Under the lid of a fogging tank, air enters through a slot and must not run straight along the lid to the fog outlet. Coordinates are from the lid's centre, depths from its underside. The slot is 27 × 50 mm, centred at (90, −52), and the outlet is a 50 mm pipe at (0, 0). Between them a removable fog unit lifts out through an opening that ends at x = 48. The rim of its liquid tray hangs 58 mm down, and the air should sweep over that. The lid has M4 threads at (59, −67) and (59, −37). The blower gives about 300 Pa. Disinfectant fog is there all day, and 150 pieces are needed each year.

Air has to be turned down before it can cross to the outlet, and a simple angle of sheet does that. Constant disinfectant fog calls for stainless steel 316, 1.9 mm thick, laser-cut, bent and tumbled to take off the burrs. The load is trivial: 300 Pa on 56 × 50 mm is less than 1 N.

The upright stands at x = 72, just short of the slot's edge at 76.5. It is 56 mm wide, 3 mm more than the slot at each end, so little air slips round it. It reaches 50 mm down and ends 8 mm above the tray's rim, where the air passes under it and over the liquid.

The flange lies flat under the lid and points away from the slot. It ends at x = 51, 3 mm short of the opening, so the fog unit does not catch on it. Two 4.5 mm holes take the screws.

The part in CadQuery (millimetres):

```python
"""Baffle. Turns the blower's air down onto the pool. Its origin lies under the lid's centre."""

import cadquery as cq

SHEET = 1.9
SHEET_BEND = 2
CLEAR = {3: 3.4, 4: 4.5, 5: 5.5, 6: 6.6, 8: 9}  # clearance holes
DUCT_AT = (90, -52)
BAFFLE_X, BAFFLE_Y, BAFFLE_W, BAFFLE_H, BAFFLE_SCREW_X, BAFFLE_PITCH = 72, DUCT_AT[1], 56, 50, 59, 30
SIDES = (1, -1)

BAFFLE_SCREWS = [(BAFFLE_SCREW_X, BAFFLE_Y + j * BAFFLE_PITCH / 2) for j in SIDES]

baffle = (
    cq.Workplane("XZ", origin=(0, BAFFLE_Y, 0))
    .polyline([
        (BAFFLE_SCREW_X - 8, 0),
        (BAFFLE_X + SHEET, 0),
        (BAFFLE_X + SHEET, -BAFFLE_H),
        (BAFFLE_X, -BAFFLE_H),
        (BAFFLE_X, -SHEET),
        (BAFFLE_SCREW_X - 8, -SHEET),
    ])
    .close()
    .extrude(BAFFLE_W / 2, both=True)
)

# the bend, inside and outside
baffle = baffle.edges(cq.selectors.NearestToPointSelector((BAFFLE_X, BAFFLE_Y, -SHEET))).fillet(SHEET_BEND)
baffle = baffle.edges(cq.selectors.NearestToPointSelector((BAFFLE_X + SHEET, BAFFLE_Y, 0))).fillet(SHEET_BEND + SHEET)

screw_holes = cq.Workplane("XY").pushPoints(BAFFLE_SCREWS).circle(CLEAR[4] / 2).extrude(-SHEET)

result = baffle.cut(screw_holes)
```
